The spray drone's tank needs an outlet in its lowest point. The tank is rotomoulded polyethylene with a 3 mm floor, and the flat there is 48 mm wide and 32 mm long, with a 16 mm hole in the middle. The joint has to stay tight for the tank's life, and the last of the liquid must run out.

Below it, a ball cock screws in with a G1/4 male thread 8 mm long. A hose clip made for 25 mm tube, 10 mm wide, also needs something to hold on to between the floor and the cock.

Pressure is only the liquid's own head, but the cock is turned by hand and the fittings under it shake. Crop chemicals stand in it. 100 a year.

A lasting joint to a polyethylene tank means a weld, and only polyethylene welds to it. The outlet is therefore turned from HDPE rod and spin-welded under the floor; being round, it suits both steps.

A 15.9 mm spigot centres it in the hole. It is 2 mm long, not the floor's full 3 mm: spinning melts away some 0.5 mm at the shoulder, and a 3 mm spigot, flush before the weld, would then stand that much proud and hold liquid back. This one ends about 0.5 mm below the floor inside. The shoulder round it, out to 25 mm, gives about 290 mm² of weld and fits on the flat.

The boss is 25 mm across, which is what the clip grips, and 16 mm long, so the 10 mm clip has room. From below it is threaded G1/4 for 9 mm, a little more than the cock's 8 mm. Nearly 6 mm of wall is left round the thread, since HDPE is soft and the cock is worked by hand. An 8 mm bore leads up into the tank.

The model, in CadQuery:

```python
"""Tank outlet."""

import cadquery as cq

OUTLET_SPIGOT = 2  # in a 3 mm floor; the weld's melt lets it rise by some 0.5
OUTLET_D = 25
OUTLET_L = 16
OUTLET_HOLE = 16
OUTLET_BORE = 8
OUTLET_THREAD = 9
G14 = (13.16, 1.337)

# Spin-welded under the tank's floor, whose underside is z = 0; G1/4 for the cock
spigot = (
    cq.Workplane("XY")
    .circle(OUTLET_HOLE / 2 - 0.05)
    .extrude(OUTLET_SPIGOT)
    .faces(">Z")
    .chamfer(0.5)
)
below = cq.Workplane("XY", origin=(0, 0, -OUTLET_L))
outlet = (
    below.circle(OUTLET_D / 2).extrude(OUTLET_L)
    .union(spigot)
    .cut(below.circle(OUTLET_BORE / 2).extrude(OUTLET_L + OUTLET_SPIGOT))
    .cut(below.circle(G14[0] / 2).extrude(OUTLET_THREAD))
    .cut(below.circle(11.8 / 2).extrude(OUTLET_THREAD + 5))
)

result = outlet
```
